Needed: the rear half of a quadcopter's body wall, between a floor and a lid 25 mm apart, 200 a year. A computer is lowered in after the wall is in place. Datum: body centre on the floor, y to the tail, mm.
- Floor and lid edges: x ±35, ±41 for y 75 to 113, end at y 145. Another wall closes the front half from y = 0.
- Pillars, hexagons 5.5 across flats: (±34.5, 111) and (±29.5, 0).
- Computer board: x ±28, top at z 6.4, solder tails down to z 3. Sockets reach y 144 and z 22.4: 13.3 wide at x 19 and x 1, 16 wide at x −17.7. They must be usable from outside.
- Its sound socket reaches x 30.5 at y 110.5.
- A ribbon plug must not go on turned round; its bump, z 9 to 15, would then reach x −28.75 at y 89.
- Motor wires, sleeve 8.6 × 4.2, enter both sides at y 98, on the floor.

The computer comes in from above, so its sockets need notches that are open at the top. They start at z 5.6, with 0.8 mm of play round each socket, and leave only two narrow posts between them. To stiffen what remains of the end wall, a sill runs along its foot and reaches 10 mm in from the outer face. The sill is 2.5 mm high and stays 0.5 mm below the solder tails.

I print the shell in PA12 powder with 2 mm walls, since the many different openings would need a complex mould for 200 pieces. Eyes with 6.8 mm bores drop over the pillars, and the lid, screwed down onto pillars as high as the wall, keeps it from lifting. One eye is cut away above the board to clear the sound socket.

A rib on the −x wall ends at x −28.3, 0.3 mm from the board's edge. A plug turned round hits it with its bump, while a correct one passes. But the rib catches the bump by only 0.45 mm. The eyes' play round the pillars takes about 0.2 mm of that, and the ±0.3 mm usual in powder printing can take the rest, so the rib alone does not surely bar a turned plug. Nor can it reach further in, since the board is lowered past it. So I ask the designer of the computer's wiring for a key in the plug itself: clip pin 20 of the board's header, a spare ground, at its foot, and stop up hole 20 in the plug, flush with its face. Turned round, the stopped hole then meets pin 21, which is whole, and the plug can't go on. The rib stays as a first check, and until the plug has its key, it is the only one. Notches of 11 × 5.6 mm at the foot let the motor wires in.

The part in build123d (millimetres):

```python
"""Tail shell."""

from build123d import *

ROTORS = {  # side, end, hand (1: anticlockwise from above), angle of the first blade
    "front left": (1, -1, -1, 76),
    "front right": (-1, -1, 1, 70),
    "rear right": (-1, 1, -1, 87),
    "rear left": (1, 1, 1, 63),
}
CORNERS = [(side, end) for side, end, _, _ in ROTORS.values()]
WALL_H = 25
LEAD_IN = 0.3
BODY_END, WAIST, BULGE = 145, 35, 41  # half sizes
BULGE_RAMPS = (63, 75, 113, 123)
BODY_CORNER, RAMP_R = 11, 6
ROOT_PILLAR = (34.5, 111)
MID_PILLAR = (29.5, 0)
WALL_INSET, WALL, SEAM = 0.8, 2, 0.3
EYE_D, EYE_BORE = 10, 6.8
RIB_W, RIBS = 2, [(WAIST, 54.5), (WAIST, 60.5), (BULGE, 81)]
LEAD_Y, LEAD_NOTCH = 98, (11, 5.6)  # where the motor leads enter; the notch's width and height
SILL = (11, 2.5)  # reach inward from BODY_END, and height
PORT_PLAY, KEY_RIB_GAP = 0.8, 0.3  # round the computer's sockets, and beside its edge
SBC_W = 56
SBC_T = 1.4
SBC_Y = 89
SBC_PORTS = [(19, 13.3, 17.5, 16), (1, 13.3, 17.5, 16), (-17.7, 16, 21.3, 13.5)]  # Raspberry Pi 4 USB and network sockets: x, width, depth, height
SBC_JACK_Y = 21.5
HEADER_H = 2.5
SBC_STANDOFF = 5
UP = (Align.CENTER, Align.CENTER, Align.MIN)


def quad(x, y):
    """A point and its mirror images in both centre planes."""
    return list(dict.fromkeys((side * x, end * y) for side, end in CORNERS))


PILLARS = quad(*ROOT_PILLAR) + quad(*MID_PILLAR)


def body_outline(inset=0):
    """The outline that base plate, shells and lid share."""
    a, b, c, d = BULGE_RAMPS
    quarter = [(WAIST, a), (BULGE, b), (BULGE, c), (WAIST, d), (WAIST, BODY_END)]
    half = [(x, -y) for x, y in reversed(quarter)] + quarter
    with BuildSketch() as outline:
        Polygon(*half, *[(-x, -y) for x, y in half], align=None)
        fillet([v for v in outline.vertices() if abs(v.Y) < BODY_END - 1], RAMP_R)
        fillet([v for v in outline.vertices() if abs(v.Y) > BODY_END - 1], BODY_CORNER)
        if inset:
            offset(amount=-inset)
    return outline.sketch


def lead_ins(part, z, holes, d):
    """The edges at which the pillars enter these holes."""
    return [edge for edge in part.edges().filter_by(GeomType.CIRCLE)
            if abs(edge.radius - d / 2) < 0.01 and any((edge.arc_center - Vector(x, y, z)).length < 0.01 for x, y in holes)]


def end_face(end, y):
    """A plane across the body at the nose (-1) or the tail (1), facing out; its y is the height above the floor."""
    return Plane((0, end * y, 0), x_dir=(-end, 0, 0), z_dir=(0, end, 0))


def shell(end):
    """One half of the body's wall, with eyes for the pillars, ribs and notches for the motor leads."""
    with BuildPart() as wall:
        extrude(body_outline(WALL_INSET), amount=WALL_H)
        extrude(body_outline(WALL_INSET + WALL), amount=WALL_H, mode=Mode.SUBTRACT)
        with BuildSketch():
            with Locations(*PILLARS):
                Circle(EYE_D / 2)
            add(body_outline(WALL_INSET + WALL / 2), mode=Mode.INTERSECT)
            with Locations(*[point for x, y in RIBS for point in quad(x - WALL_INSET, y)]):
                Rectangle(2 * WALL_INSET, RIB_W)
        extrude(amount=WALL_H)
        with Locations(*PILLARS):
            Cylinder(EYE_BORE / 2, WALL_H, align=UP, mode=Mode.SUBTRACT)
        chamfer(lead_ins(wall, 0, PILLARS, EYE_BORE), LEAD_IN)
        split(bisect_by=end_face(end, SEAM / 2))
        with BuildSketch(Plane.YZ):
            with Locations((end * LEAD_Y, 0)):
                RectangleRounded(LEAD_NOTCH[0], 2 * LEAD_NOTCH[1], 2.5)
        extrude(amount=BULGE, both=True, mode=Mode.SUBTRACT)
    return wall.part


board_top = SBC_STANDOFF + SBC_T
with BuildPart() as tail:
    add(shell(1))
    with BuildSketch():  # a sill under the computer stiffens the notched end
        add(body_outline(WALL_INSET))
        with Locations((0, BODY_END)):
            Rectangle(2 * BULGE, 2 * SILL[0], mode=Mode.INTERSECT)
    extrude(amount=SILL[1])
    with BuildSketch(end_face(1, BODY_END)):  # the computer's USB and network sockets stand in these notches
        for x, width, _, _ in SBC_PORTS:
            with Locations((-x, board_top - PORT_PLAY)):
                RectangleRounded(width + 2 * PORT_PLAY, WALL_H, 1, align=(Align.CENTER, Align.MIN))
    extrude(amount=-BODY_CORNER / 2, mode=Mode.SUBTRACT)
    with Locations((ROOT_PILLAR[0] - EYE_D / 2, SBC_Y + SBC_JACK_Y, board_top - PORT_PLAY)):  # one eye makes room for its sound socket
        Box(EYE_D / 2, EYE_BORE + PORT_PLAY, WALL_H, align=UP, mode=Mode.SUBTRACT)
    with Locations((-SBC_W / 2 - KEY_RIB_GAP, SBC_Y, board_top + HEADER_H)):  # meets the header plug's polarising bump if it is turned round; to bar it surely, the plug still needs its hole 20 stopped
        Box(BULGE - WALL - SBC_W / 2, WALL, WALL_H - board_top - HEADER_H, align=(Align.MAX, Align.CENTER, Align.MIN))

result = tail.part
```
